- Carries a left and a right foot of a drone's landing gear. The aircraft has one set in front and one behind.
- Datum: body axis, z = 0 at the arm stubs; x right, y toward this set's end.
- Feet: sockets with a 14.29 mm round bore, their floors at (±314.3, 96.4, -355.2). They lean outward by 12°.
- Body: its flat underside is at z = -47. Clamp blocks 16 mm long hold this part there, centred at (±81.7, 54.3, -56.7). Going outward, their bores turn 14° toward +y and fall by 7.5°.
- Load: 190 N upward under each foot in a landing, 243 mm out from the clamp. The body's thin floor should see as little of the bending as possible.
- Outdoors, on grass and asphalt.
- 120 a year.

Each foot makes 190 x 0.243 = 46 N m at its clamp. If left and right are separate, the floor has to take both. Made from one tube that runs across under the belly, the two moments meet in the tube, and in a level landing the clamps push and take only some 8 N m each, because the feet stand 42 mm further out along y.

I use 14 x 1.5 mm tube in 7075-T6. Its section modulus is 167 mm³, so the stress is 277 MPa, a little over half the yield stress. A softer alloy such as 6061-T6 would be at its limit.

Hard tube does not like tight bends, so every radius is large. The middle turns through 28° on 115 mm, which stretches the outside by 7 / 115 = 6%. The two long bends turn through 78° on 254 mm and stretch it by under 3%. They also make the legs springy.

The last 100 mm of each end is straight. It enters its foot's socket with room for adhesive.

The part in CadQuery (millimetres):

```python
"""Leg. The two rear legs as one hoop; the front one is the same, turned round."""

import math
import cadquery as cq

LEG_D, LEG_WALL = 14, 1.5
LEG_ROOT_Y, LEG_ROOT_Z, LEG_YAW, LEG_LEAN = 34, -54.5, 14, 12
LEG_MIDDLE_R, LEG_BEND_AT, LEG_BEND_R = 115, 51, 254  # a left and a right leg are one hoop
SKID_Z = -365
TEE_FLOOR = 10


def sin(degrees):
    return math.sin(math.radians(degrees))


def cos(degrees):
    return math.cos(math.radians(degrees))


LEG_BEND = math.degrees(math.acos(cos(LEG_YAW) * sin(LEG_LEAN)))


def position(location):
    return cq.Vector(location.toTuple()[0])


def leg_frame(sx, sy):
    """x along the leg's root, y the way that it bends."""
    along = cq.Vector(sx * cos(LEG_YAW), sy * sin(LEG_YAW), 0)
    end = cq.Vector(sx * sin(LEG_LEAN), 0, -cos(LEG_LEAN))
    return cq.Location(cq.Plane((0, sy * LEG_ROOT_Y, LEG_ROOT_Z), along, along.cross(end)))


def leg_axis(sx, sy, turn):
    """On a leg's long bend, so many degrees into it; x runs along the tube."""
    return (
        leg_frame(sx, sy)
        * cq.Location((LEG_BEND_AT, LEG_BEND_R, 0))
        * cq.Location((0, 0, 0), (0, 0, 1), turn)
        * cq.Location((0, -LEG_BEND_R, 0))
    )


LEG_FROM = LEG_MIDDLE_R * sin(LEG_YAW) / cos(LEG_YAW)
KNEE = position(leg_axis(1, 1, LEG_BEND))
SHIN = (KNEE.z - SKID_Z) / cos(LEG_LEAN) - TEE_FLOOR


def leg_points(sx):
    """From the middle arc down to the foot."""
    return [
        position(leg_frame(sx, 1) * cq.Location((LEG_FROM, 0, 0))),
        position(leg_axis(sx, 1, 0)),
        position(leg_axis(sx, 1, LEG_BEND / 2)),
        position(leg_axis(sx, 1, LEG_BEND)),
        position(leg_axis(sx, 1, LEG_BEND) * cq.Location((SHIN, 0, 0))),
    ]


left, right = leg_points(-1), leg_points(1)
middle = cq.Vector(0, LEG_ROOT_Y + LEG_MIDDLE_R / cos(LEG_YAW) - LEG_MIDDLE_R, LEG_ROOT_Z)

path = cq.Wire.assembleEdges(
    [
        cq.Edge.makeLine(left[4], left[3]),
        cq.Edge.makeThreePointArc(left[3], left[2], left[1]),
        cq.Edge.makeLine(left[1], left[0]),
        cq.Edge.makeThreePointArc(left[0], middle, right[0]),
        cq.Edge.makeLine(right[0], right[1]),
        cq.Edge.makeThreePointArc(right[1], right[2], right[3]),
        cq.Edge.makeLine(right[3], right[4]),
    ]
)

result = (
    cq.Workplane(cq.Plane(left[4], (0, 1, 0), left[3] - left[4]))
    .circle(LEG_D / 2)
    .circle(LEG_D / 2 - LEG_WALL)
    .sweep(path, transition="transformed")
)
```
